- Seals a sliding piston in an air cylinder against pressure from either side.
- Bore: honed stainless steel, 32 mm. The seal enters through a 30° mouth of 32.8 mm.
- Groove in the piston: bottom diameter 25 mm, width 2.7 mm, outer edges at 31.4 mm.
- Pressure: 0.05 to 1.0 MPa, 1.5 MPa at proof. Speed up to 750 mm/s.
- The piston must start at 0.05 MPa, where it pulls with 35 N in all. The rod's seal takes part of that.
- Grease is applied once for life; the air carries no oil. Temperature -10 to 70 °C.
- Quantity: 20,000 a year.

Low starting force decides the section. A plain O-ring does not fit: to bridge the 3.5 mm from groove bottom to bore, its cord would be wider than the 2.7 mm groove. This seal instead has a 1.5 mm stem with a round crown, on a 2.4 mm wide foot that keeps it upright.

The section is symmetrical, so one ring seals both ways. It is 3.8 mm high in a 3.5 mm gland: the bore squeezes it by 0.3 mm, and air pressure adds to that. Free, it is 32.6 mm across and passes the 32.8 mm mouth.

Twelve ribs on each side, each 2 mm wide, support the stem sideways. The gaps between them let air down the sides to the foot, so the seal responds at once when the pressure changes over.

It is compression moulded in nitrile. The mould parts on the side of the stem, down in the groove, so no flash line touches the bore.

The part in CadQuery (millimetres):

```python
"""Piston seal. z = 0 is its middle plane."""

import cadquery as cq

SEAL_GROOVE_D = 25
PISTON_SEAL_H = 3.8  # +-0.05, 70 Shore A: squeezed 0.3 by the bore, and further by the air
PISTON_SEAL_W = 2.4
PISTON_SEAL_FOOT_H = 1.1
PISTON_SEAL_STEM_W = 1.5
PISTON_SEAL_RIB_H = 2.8
PISTON_SEAL_RIB_W = 2
PISTON_SEAL_RIBS = 12

root = SEAL_GROOVE_D / 2
foot = root + PISTON_SEAL_FOOT_H
tip = root + PISTON_SEAL_H
seal = (
    cq.Workplane("XZ")
    .moveTo(root, -PISTON_SEAL_W / 2)
    .lineTo(foot, -PISTON_SEAL_W / 2)
    .lineTo(foot, -PISTON_SEAL_STEM_W / 2)
    .lineTo(tip - PISTON_SEAL_STEM_W / 2, -PISTON_SEAL_STEM_W / 2)
    .threePointArc((tip, 0), (tip - PISTON_SEAL_STEM_W / 2, PISTON_SEAL_STEM_W / 2))
    .lineTo(foot, PISTON_SEAL_STEM_W / 2)
    .lineTo(foot, PISTON_SEAL_W / 2)
    .lineTo(root, PISTON_SEAL_W / 2)
    .close()
    .revolve(360, (0, 0, 0), (0, 1, 0))
)

rib_start = PISTON_SEAL_FOOT_H / 2
ribs = (
    cq.Workplane("XY")
    .polarArray(root + (rib_start + PISTON_SEAL_RIB_H) / 2, 180 / PISTON_SEAL_RIBS, 360, PISTON_SEAL_RIBS)
    .rect(PISTON_SEAL_RIB_H - rib_start, PISTON_SEAL_RIB_W)
    .extrude(PISTON_SEAL_W / 2, both=True)
)

result = seal.union(ribs)
```
